- Turns the vertical stroke of a gripper's rod into the radial stroke of one jaw, positively in both directions. Sizes are from the pivot's centre.
- Pivot: a fixed hardened 3 mm pin in a fork 5.8 mm wide, greased.
- Rod: a cross groove 5 mm high that moves 2.79 mm up and down from pivot level. It opens 6.0 mm from the pivot and its floor is 9.75 mm away.
- Jaw: a cross slot 5 mm wide that moves 1.95 mm to each side of the pivot. It opens 4.7 mm above it with a 0.3 mm lead-in, and is 3.2 mm deep.
- Load from the rod at 8 bar: 214 N upward or 184 N downward in work, 643 N if the other jaws run free.
- 9,000 a year, with ten million cycles between greasings.

The strokes set the ratio: 2.79 to 1.95, or 1.43 to one. Arms of 8 and 5.6 mm give it, with a swing of 20.4° to each side. At the ends of the swing the short arm's head is centred 5.25 mm above the pivot, still 0.25 mm beyond the slot's lead-in. The long arm's flat tip clears the groove's floor by about 0.18 mm at the closest point of the swing.

Each head is round, because it rolls and slides in its slot, and is sized to 4.98 mm to keep backlash low.

The lever is one flat profile 5.6 mm thick, so at 9,000 a year it is pressed from steel powder and sintered. Only the bore and heads are sized, before hardening. A web joins the two arms and stiffens the corner for the blocked-jaw load.

The 3.02 mm bore runs directly on the pin. The resultant in work is 374 N, so the pressure is 374 / (3.02 × 5.6) = 22 MPa.

CAD program (CadQuery, mm):

```python
"""Lever. Bell crank. Origin: middle of the pivot; the long arm (-X) goes to the rod, the short one (+Y) to the jaw."""

import math
import cadquery as cq

PIN_D = 3
ROD_ARM, JAW_ARM = 8, 5.6
ROD_TAPER, JAW_TAPER = 14, 18  # degrees by which the back of each arm leans in from the hub
WEB_AT_ROD, WEB_AT_JAW = 0.6, 4  # the web between the arms: its height at the rod's head and over the pivot
LEVER_T, HUB_D = 5.6, 6.2
LEVER_BORE = PIN_D + 0.02
DRIVE_W = 5  # groove in the rod and slot in the jaw
HEAD_D, HEAD_TIP = DRIVE_W - 0.02, 1.4  # sized; with the pin's play a free jaw has 0.06 of backlash
LEVER_ROOT, LEVER_ROUND = 1.5, 0.6  # behind the heads, at their tips

rod_back, jaw_back = ((HUB_D / 2 - arm * math.sin(math.radians(taper))) / math.cos(math.radians(taper))
                      for arm, taper in ((ROD_ARM, ROD_TAPER), (JAW_ARM, JAW_TAPER)))

# Hub, both arms and the web between them
hub_start, hub_middle, hub_end = (
    (HUB_D / 2 * math.cos(math.radians(angle)), HUB_D / 2 * math.sin(math.radians(angle)))
    for angle in (-90 - ROD_TAPER, (JAW_TAPER - 90 - ROD_TAPER) / 2, JAW_TAPER)
)
lever = (
    cq.Workplane("XY")
    .moveTo(*hub_start)
    .threePointArc(hub_middle, hub_end)
    .lineTo(jaw_back, JAW_ARM)
    .lineTo(0, JAW_ARM)
    .lineTo(0, WEB_AT_JAW)
    .lineTo(-ROD_ARM, WEB_AT_ROD)
    .lineTo(-ROD_ARM, -rod_back)
    .close()
    .extrude(LEVER_T / 2, both=True)
)

# Round heads with flat tips
tip_half = math.sqrt((HEAD_D / 2) ** 2 - HEAD_TIP ** 2)
for angle, arm in ((90, JAW_ARM), (180, ROD_ARM)):
    head = (
        cq.Workplane("XY")
        .moveTo(arm + HEAD_TIP, tip_half)
        .threePointArc((arm - HEAD_D / 2, 0), (arm + HEAD_TIP, -tip_half))
        .close()
        .extrude(LEVER_T / 2, both=True)
        .rotate((0, 0, 0), (0, 0, 1), angle)
    )
    lever = lever.union(head)

lever = (
    lever.edges("|Z")
    .filter(lambda e: e.Center().x < -ROD_ARM or e.Center().y > JAW_ARM)
    .fillet(LEVER_ROUND)
)
lever = (
    lever.edges("|Z")
    .filter(lambda e: -ROD_ARM < e.Center().x and e.Center().y < JAW_ARM
            and math.hypot(e.Center().x, e.Center().y) > HUB_D / 2 + 1e-3)
    .fillet(LEVER_ROOT)
)

result = lever.faces(">Z").workplane(origin=(0, 0, 0)).hole(LEVER_BORE)
```
